A turning table carries welding current, which two fixed brushes must collect from beneath it.

- Current: 800 A in all, 400 A a brush, with the table moving or still.
- Brushes: 50 mm in diameter, centred 235 mm from the table's axis, pressed upward.
- Each slides in a holder 62 mm in diameter, whose top stays 4 mm below the running face.
- Table: a steel plate with a milled seat, 534 mm in diameter and 1 mm deep, which may be tapped up to 12 mm deep. A steel flange 370 mm in diameter stands down through the middle.
- The running face must lie 6 to 12 mm below the plate's underside and run true.
- Some spatter and dust reach it.
- Make 40 a year.

The brushes sweep from 210 to 260 mm radius. I make the ring 371 mm inside, to pass the flange, and 530 mm outside, 5 mm beyond the track. Copper keeps the contact resistance low at both faces. The ring is pressed hard against the plate only round its screws, so the current may run some 120 mm along it to reach them. Its section of 79.5 x 9 mm carries that easily: even 400 A all one way is only about 0.6 A/mm².

The screws must stay out of the track. Six M6 on a 390 mm circle have heads reaching 200 mm radius, 10 mm inside the brushes. Those heads hang 6 mm below the running face, lower than the holders' tops, but the holders begin at 204 mm, so they pass with 4 mm to spare.

At 9 mm thick, the ring's face lies 8 mm below the plate. It is laser cut from plate and faced on both sides, so that it seats flat and the track runs true. It stays bare for contact.

The part in FreeCAD (millimetres):

```python
"""Return ring. z = 0 is the running face, 8 mm below the plate's underside."""

import math

import FreeCAD as App
import Part
from FreeCAD import Vector

RETURN_RING, RETURN_PCD, RETURN_BOLTS = (371, 530, 9), 390, 6
CLEAR = {4: 4.5, 5: 5.5, 6: 6.6, 8: 9, 10: 11, 12: 13.5, 16: 17.5}


def polar(radius, angle):
    return (radius * math.cos(math.radians(angle)), radius * math.sin(math.radians(angle)))


def circle_of(diameter, count, start=0):
    return [polar(diameter / 2, start + 360 * k / count) for k in range(count)]


RETURN_HOLES = circle_of(RETURN_PCD, RETURN_BOLTS)


def holes(points, diameter, height):
    """Holes along z, through a part of the given height that stands on z = 0."""
    return [Part.makeCylinder(diameter / 2, height + 2, Vector(x, y, -1)) for x, y in points]


def band(bore, outer, height):
    ring = Part.makeCylinder(outer / 2, height)
    return ring.cut(Part.makeCylinder(bore / 2, height + 2, Vector(0, 0, -1)))


ring = band(*RETURN_RING)
ring = ring.cut(holes(RETURN_HOLES, CLEAR[6], RETURN_RING[2]))

result = ring
Part.show(result)
```
